Under one arm of our drone hangs a flashing light, 40 mm in diameter. Your piece closes its lower end, and its fixings also hold the lamp board up.

All depths are below the board's underside. The board is 33 across and 1.6 thick, with two holes 25 apart; above it are bosses for 2.2 x 9.5 thread-forming screws with heads of 4.2. The lamps look outward at depth 3.

Around the board sits an orange acrylic lens, 40 outside, bonded to the housing above. Its shoulder is at 7.5, and from there a spigot of 37.2 outside and 34.2 inside goes down to 10. The lens must not be squeezed.

It flies outdoors, so keep it smooth and light. Sixty a year.

Two screws must clamp the board without loading the acrylic. So the cap bears on the board through two posts, and its rim stops 0.3 short of the lens's shoulder.

Sintered PA12 suits sixty a year: posts and a 1.3 mm shell come out as one piece, with no tool. The posts are 6.6 across and stand on the 25 mm pitch. Each is bored 4.6 from below for the screw's head, to 2.5 from the board. That leaves 9.5 - 2.5 - 1.6 = 5.4 mm of screw in the boss above.

The rim is 40 outside, flush with the lens, and 37.4 inside, so it slips over the 37.2 spigot and is centred by it. Below, a half ellipse 18 deep closes the end in a smooth, rounded form, 28.5 below the board. It is painted.

Rain running down the lens enters the 0.3 gap and passes the spigot, and a closed end without a drain would hold over 10 ml of it. So a 5 mm hole goes through the shell at its lowest point, midway between the posts. Surface tension can hold up 10 mm of water over a 3 mm hole, some 4 ml inside the cap; over this one it holds 6 mm at most, under 1.5 ml.

The part in CadQuery (millimetres):

```python
"""Beacon cap. z is up from the arm's axis; the board's underside, from which the brief counts depths, is at z = -84.5."""

import cadquery as cq

SMALL_CLEAR = 2.5
BEACON_D = 40
BEACON_WALL = 1.3
LENS_Z = (-92, -83)
BEACON_END = -113
BEACON_DRAIN = 5  # lets out the rain that passes the lens's spigot; a smaller hole holds more of it by surface tension
BEACON_PITCH = 25
BEACON_BOARD_Z, BEACON_SEAT, BEACON_POST_D = sum(LENS_Z) / 2 + 3, 2.5, 6.6  # the lamps lie 3 under the board, and look out through the middle of the lens


def post(d, z0, z1, *spots):
    return (
        cq.Workplane("XY", origin=(0, 0, z0))
        .pushPoints(spots or [(0, 0)])
        .circle(d / 2)
        .extrude(z1 - z0)
    )


def both(size):
    return (-size / 2, size / 2)


BEACON_SCREWS = [(x, 0) for x in both(BEACON_PITCH)]

straight, depth = LENS_Z[0] - 3, LENS_Z[0] - 3 - BEACON_END


def dome(wall, top):
    return (
        cq.Workplane("XZ")
        .moveTo(0, BEACON_END + wall)
        .ellipseArc(BEACON_D / 2 - wall, depth - wall, 270, 360)
        .lineTo(BEACON_D / 2 - wall, top)
        .lineTo(0, top)
        .close()
        .revolve(360, (0, 0), (0, 1))
    )


# the board's two screws hold the cap
posts = dome(0.5, BEACON_BOARD_Z).intersect(post(BEACON_POST_D, BEACON_END, BEACON_BOARD_Z, *BEACON_SCREWS))

cap = (
    dome(0, LENS_Z[0] - 0.3)
    .cut(dome(BEACON_WALL, LENS_Z[0] - 0.3))
    .union(posts)
    .cut(post(SMALL_CLEAR, BEACON_END, BEACON_BOARD_Z, *BEACON_SCREWS))
    .cut(post(4.6, BEACON_END, BEACON_BOARD_Z - BEACON_SEAT, *BEACON_SCREWS))
    .cut(post(BEACON_DRAIN, BEACON_END - 1, BEACON_END + 2 * BEACON_WALL))
)

result = cap
```
